Hot gas from the compressor splits at a tee, and this pipe takes the upper half to the condenser.

Datum: x rearward from the cabinet's front edge, y left from the centre line, z up from the floor. The condenser's tube opens toward +y at x 100, z 491; its socket has a bore of 9.6 and is 6 deep, with the bottom at y 193. The tee's socket opens upward at x 148, y 227; bore 9.6, 8 deep, bottom at z 392. Both joints are brazed.

A sheet flange at y 237 limits the room to the left. The gas is at 80 °C and the circuit is rated at 38 bar. One per chiller, 1,500 a year.

The two sockets point in different directions and their axes don't meet, so one bend can't join them. I use two, with a short level leg between: 34 out of the condenser, 48 to the rear, then 99 down into the tee. Every leg lies along an axis, which makes it easy to bend and to check.

Copper tube of 9.52 × 0.75 fits both sockets with a brazing gap of 0.08 on diameter. At 38 bar its wall carries 3.8 × 8.02 / 1.5 = 20 MPa.

The bend radius is 16. That leaves 18 of straight tube at the condenser, where the socket takes 6, and 16 between the bends for the bender's clamp. The pipe's outside reaches y 232, about 5 short of the flange.

The part in FreeCAD (millimetres):

```python
"""Upper inlet leg."""

import math
import FreeCAD as App
import Part
from FreeCAD import Vector

UP = Vector(0, 0, 1)
TUBE_D = 9.52
TUBE_WALL = 0.75
TUBE_PITCH = 25.4
ROW_PITCH = TUBE_PITCH * math.cos(math.radians(30))
COIL_X = 4
COIL_Z = 91
TUBE_END = 199
BELL_DEPTH = 6
FIN_EDGE = 8
TEE_SEAT = 9
LOOP_Z = (125, 383)
DISCHARGE_Y = 227


def piped(points, d, wall, r):
    """A tube along a line of points, with bends of radius r."""
    edges = []
    start = points[0]
    for before, corner, after in zip(points, points[1:], points[2:]):
        way_in = (corner - before).normalize()
        way_out = (after - corner).normalize()
        half = way_in.getAngle(way_out) / 2
        bend_start = corner - way_in * (r * math.tan(half))
        bend_end = corner + way_out * (r * math.tan(half))
        bend_mid = corner + (way_out - way_in).normalize() * (r / math.cos(half) - r)
        edges.append(Part.LineSegment(start, bend_start).toShape())
        edges.append(Part.Arc(bend_start, bend_mid, bend_end).toShape())
        start = bend_end
    edges.append(Part.LineSegment(start, points[-1]).toShape())
    path = Part.Wire(edges)

    def swept(radius):
        section = Part.Wire([Part.makeCircle(radius, points[0], points[1] - points[0])])
        return path.makePipeShell([section], True, False)

    return swept(d / 2).cut(swept(d / 2 - wall))


def tube_at(row, k, y=0):
    return Vector(COIL_X + FIN_EDGE + row * ROW_PITCH, y, COIL_Z + (k + 0.75 - row % 2 / 2) * TUBE_PITCH)


UPPER_CIRCUIT = [(4, 15), *[(row, k) for k in range(14, 8, -1) for row in (4, 3)], (4, 8), (4, 7), (3, 8), (2, 8), (1, 8),
                 *[(row, k) for k in range(9, 15) for row in (1, 2)], (3, 15), (2, 15), (1, 15), *[(0, k) for k in range(15, 6, -1)]]


def in_tee(at, way):
    """Where the tube ends that leaves a tee that way."""
    return at + way * TEE_SEAT


COIL_IN = Vector(148, DISCHARGE_Y, LOOP_Z[1])


def coil_leg(tube, y, *points):
    return ([tube_at(*tube, TUBE_END - BELL_DEPTH), tube_at(*tube, y), *points], TUBE_D, TUBE_WALL, 16)


UPPER_INLET = coil_leg(UPPER_CIRCUIT[0], DISCHARGE_Y,
                       Vector(COIL_IN.x, COIL_IN.y, tube_at(*UPPER_CIRCUIT[0]).z), in_tee(COIL_IN, UP))
line = UPPER_INLET

tube = piped(*line)

result = tube
Part.show(result)
```
